Above each wheel of a bench grinder sits a small lamp that lights the work. This part covers it. Datum: shaft axis and the wheel's mid-plane; x to the operator, y up.

- It stands on the wheel guard's round rim, radius 87.5, and is held by two 3.5 mm tapping screws at x 3, 10.5 mm each side of the mid-plane. On the outer side a cover plate stands 18.3 mm from the mid-plane.
- The lamp lies along x at y 119.5: holder 18 mm across, bulb 16 mm, from x 13 to 75. It gives off 1.5 W.
- A clear window closes the underside. Its top face is at y 110 and ends at x 91.5. At x 82 a 3.5 × 9.5 tapping screw comes up through its 2 mm sheet and needs a hold.
- A 5.5 mm cable arrives up the guard's back.

The owner removes the part to change bulbs. Volume: 60,000 a year.

The hood is a thin shell near mains wiring and a warm lamp, so I mould it in flame-retardant PA6-GF30 V0 with 2 mm walls.

Its form is cut from a disc of 84 mm radius. The sides lean in by 1.5°, which lets it leave the mould upward, and the edges are rounded at 11 mm. Low down, where it meets the guard, it stays just inside the cover plate.

Two wells, 7.6 mm across at the floor, take the screw heads down to y 90, close above the guard's rim. Short screws then reach the steel, and a screwdriver gets in from above. At x 82 a 7 mm boss comes down to the window, with a 2.8 mm pilot hole 10 mm deep for its screw. Two slots, 14 × 2.5 mm, let warm air out above the bulb. A 7 mm notch in the tail passes the cable.

CAD program (CadQuery, mm):

```python
"""Lamp hood."""

from math import cos, radians, sin, tan
import cadquery as cq

GUARD_R = 87.5
OPEN_ANGLE = 59
HOOD_CENTRE, HOOD_R, HOOD_HALF, HOOD_EDGE, HOOD_WALL, HOOD_DRAFT = (25.5, 62), 84, 18.5, 11, 2, 1.5
HOOD_CHEEK, HOOD_NOSE = (52.5, 86), (94, 108)
WELL_X, WELL_Z, WELL_D, WELL_FLOOR = 3, 10.5, 7.6, 90
VENT_X, VENT, NOTCH_X, NOTCH_W = (49, 54.5), (14, 2.5), -53, 7
WINDOW_Y = 110
NOSE_SCREW_X, NOSE_BOSS_D, NOSE_PILOT = 82, 7, (2.8, 10)  # the window's nose is screwed to a boss in the hood
HOLDER_D = 18
LAMP_Y = WINDOW_Y + HOLDER_D / 2 + 0.5


def polar(r, angle, about=(0, 0)):
    return about[0] + r * cos(radians(angle)), about[1] + r * sin(radians(angle))


def level(y):
    """A level workplane at height y that looks up; its x is X and its y is -Z."""
    return cq.Workplane(cq.Plane(origin=(0, y, 0), xDir=(1, 0, 0), normal=(0, 1, 0)))


def cones(y, points, r1, r2, height):
    """Upright cones that stand at height y."""
    cone = cq.Solid.makeCone(r1, r2, height)
    return level(y).pushPoints(points).eachpoint(lambda loc: cone.moved(loc), True)


def hood_body(inset):
    """The hood is cut from a disc with crowned sides and round edges."""
    r, half = HOOD_R - inset, HOOD_HALF - inset
    edge = half - r * tan(radians(HOOD_DRAFT))
    profile = (
        cq.Sketch()
        .polygon([(0, -half), (r, -edge), (r, edge), (0, half), (0, -half)])
        .vertices(">X")
        .fillet(HOOD_EDGE - inset)
    )
    return (
        cq.Workplane("XZ", origin=(*HOOD_CENTRE, 0))
        .placeSketch(profile)
        .revolve(360, (0, 0, 0), (0, 1, 0))
    )


def under_lamp():
    """The guard's band, on which hood and window stand."""
    return cq.Workplane("XY").circle(GUARD_R).extrude(60, both=True)


def under_hood():
    """All that lies below the hood's rim."""
    return (
        cq.Workplane("XY")
        .polyline([
            (-150, -100),
            (150, -100),
            (150, HOOD_NOSE[1]),
            HOOD_NOSE,
            HOOD_CHEEK,
            polar(GUARD_R - 5, OPEN_ANGLE + 1),
            (-150, HOOD_CENTRE[1] - 5),
        ])
        .close()
        .extrude(60, both=True)
        .union(under_lamp())
    )


def hood_room():
    """The inside of the hood, round its screw wells and the boss for the window."""
    wells = [(WELL_X, WELL_Z), (WELL_X, -WELL_Z)]
    return (
        hood_body(HOOD_WALL)
        .cut(cones(GUARD_R - 1, wells, WELL_D / 2 + 1.6, WELL_D / 2 + 3, 65))
        .cut(cones(WINDOW_Y, [(NOSE_SCREW_X, 0)], NOSE_BOSS_D / 2, NOSE_BOSS_D / 2 + 0.3, 20))
    )


def hood_openings():
    """Screw wells, the boss's pilot hole, vent slots and the cable notch."""
    wells = [(WELL_X, WELL_Z), (WELL_X, -WELL_Z)]
    screws = level(WELL_FLOOR).pushPoints(wells).circle(1.9).extrude(-5)
    pilot = level(WINDOW_Y).center(NOSE_SCREW_X, 0).circle(NOSE_PILOT[0] / 2).extrude(NOSE_PILOT[1])
    vents = level(LAMP_Y + 15).pushPoints([(x, 0) for x in VENT_X]).slot2D(*VENT, 90).extrude(20)
    notch = level(HOOD_CENTRE[1]).center(NOTCH_X - 10, 0).slot2D(20, NOTCH_W).extrude(40, taper=-0.6)
    return (
        screws
        .union(cones(WELL_FLOOR, wells, WELL_D / 2, WELL_D / 2 + 1.4, 65))
        .union(pilot)
        .union(vents)
        .union(notch)
    )


def make_hood():
    beyond_nose = cq.Workplane("YZ", origin=(HOOD_NOSE[0] + 0.5, 0, 0)).rect(400, 400).extrude(50)
    return (
        hood_body(0)
        .cut(hood_room())
        .cut(under_hood())
        .cut(beyond_nose)
        .cut(hood_openings())
    )


result = make_hood()
```
